- Clear pane in the front of a surge cartridge, through which a green or red field shows.
- Datum: the case's outer front face, and the inner face of the lid that closes the case from the side.
- Seat: a notch through the 1.3 mm front wall, open towards the lid and 6.8 mm deep. At the lid it is 6.2 mm wide outside and 5.0 mm inside; both flanks lean in by 3° towards its floor.
- Behind the wall, a moving flag passes, at its nearest 3.7 mm from the outer face.
- The pane is dropped in before the lid is welded on. It must not push in or pull out afterwards, and must not hold the lid off.
- Air up to 70 °C, flame-retardant.
- 200,000 a year.

Clear, tough and flame-retardant leads to polycarbonate. The pane needs no glue, because its section locks in the wall both ways.

Its face is 6.0 mm wide and narrows to a 4.6 mm neck, so it cannot pass inwards through the 5.0 mm opening. Behind the wall a flange, 6.6 mm wide and 1.2 mm thick, stops it coming out. Total depth is 2.65 mm, which leaves the flag free.

The whole section narrows by 0.4 mm a side over its length, following the seat's lean and drawing easily from the mould. About 0.1 mm of play at each flank lets it drop in by hand. It is 6.6 mm long in a 6.8 mm seat, so the lid closes with 0.2 mm to spare and still keeps it in place.

The model, in build123d:

```python
"""Window. A dovetailed pane with a flange behind the wall; it tapers as its seat, and ends short of the lid."""

from math import radians, tan
from build123d import *

WALL = 1.4
DRAFT = 0.5
PLAY = 0.2
CASE_T = 17.8
CASE_WALL = 1.3
LID_Z = CASE_T - WALL
WINDOW_W = 4.6
WINDOW_Z = 9.6
WINDOW_TAPER = 0.4


def outline(corners, mode=Mode.ADD):
    """A polygon whose corners are (x, y) or (x, y, radius)."""
    face = Face(Wire.make_polygon([c[:2] for c in corners]))
    for x, y, radius in (c for c in corners if len(c) == 3):
        face = face.fillet_2d(radius, [face.vertices().sort_by_distance((x, y, 0))[0]])
    add(face, mode=mode)


def symmetric(half):
    """The corners of one half, and their mirror images in x."""
    return half + [(-c[0], *c[1:]) for c in reversed(half) if c[0]]


back = -CASE_WALL - 0.15
with BuildPart() as window:
    for depth, half in ((PLAY, WINDOW_W / 2), (LID_Z - WINDOW_Z, WINDOW_W / 2 - WINDOW_TAPER)):
        inset = depth * tan(radians(DRAFT))
        with BuildSketch(Plane.XY.offset(-depth)):
            outline(symmetric([(half + 1, back - 1.2 + inset), (half + 1, back - inset), (half, back - inset), (half + 0.7, -inset)]))
    loft(ruled=True)

result = window.part
```
